A sheet-steel control cabinet is bolted to a machine's deck. When a crane lifts at the cabinet's top, the pull comes down the side walls and has to reach the deck bolts. This part does that, one at each side.

- It lies inside, on the cabinet's 2 mm floor, against a 2 mm side wall. It may be welded to both.
- Datum: the wall's inner face and the middle of the cabinet's depth. Two M10 bolts go down through floor and deck, 33 mm from the wall and 97 mm to either side of the middle.
- Pull: 840 N upward in the wall, shared by both bolts.
- Room: 288 mm along the wall and 130 mm out from it. Bolt heads are 16 mm across flats.
- Dry, inside the cabinet.
- 20 a year.

The bolts stand 33 mm from the wall, so the pull bends whatever lies between: 840 N x 33 mm = 27.7 N·m. The 2 mm floor alone, over a length of 274 mm less two 11 mm holes, would see 165 MPa, about where soft sheet begins to yield. A plate of 6 mm brings that down to 18 MPa by itself.

It is 274 mm long, nearly the whole depth of the cabinet, so the weld spreads the pull along the thin wall. At 100 mm wide it also reaches well past the bolts and bears on the floor behind them.

I choose S235 because it welds readily to the cabinet's sheet. The laser cuts the outline and the two 11 mm holes, and nothing else is needed. Because the holes lie evenly about the middle, the same plate serves the other side when turned round.

The part in CadQuery (millimetres):

```python
"""Floor plate. The origin is the middle of its underside: x runs along the wall, z up, and the wall's inner face is at y = 50."""

import cadquery as cq

CLEARANCE = {4: 4.5, 5: 5.5, 6: 6.6, 8: 9, 10: 11}  # ISO 273 medium


def pair(middle, pitch):
    return (middle - pitch / 2, middle + pitch / 2)


CAB_D = 294
CAB_T = 2
CAB_W = 700
EYE_SPOTS = [(CAB_D / 2, y) for y in pair(0, CAB_W - 70)]
EYE_PLATE = (CAB_D - 20, CAB_W - 2 * CAB_T - 2 * EYE_SPOTS[1][1], 6)  # another plate, under the cabinet's roof: it leads a lifting eye's load into the side wall, and gives this one its length and thickness
CAB_FLOOR_HOLES = [(x, y) for x in pair(CAB_D / 2, 194) for _, y in EYE_SPOTS]
FLOOR_PLATE = (EYE_PLATE[0], 100, EYE_PLATE[2])  # leads that load on from the side wall to the floor bolts
FLOOR_PLATE_Y = CAB_W / 2 - CAB_T - FLOOR_PLATE[1] / 2
FLOOR_PLATE_HOLES = [(x - CAB_D / 2, y - FLOOR_PLATE_Y) for x, y in CAB_FLOOR_HOLES if y > 0]

radius = 2

result = (
    cq.Workplane("XY")
    .box(*FLOOR_PLATE, centered=(True, True, False))
    .edges("|Z")
    .fillet(radius)
    .faces(">Z")
    .workplane(origin=(0, 0, 0))
    .pushPoints(FLOOR_PLATE_HOLES)
    .hole(CLEARANCE[10])
)
```
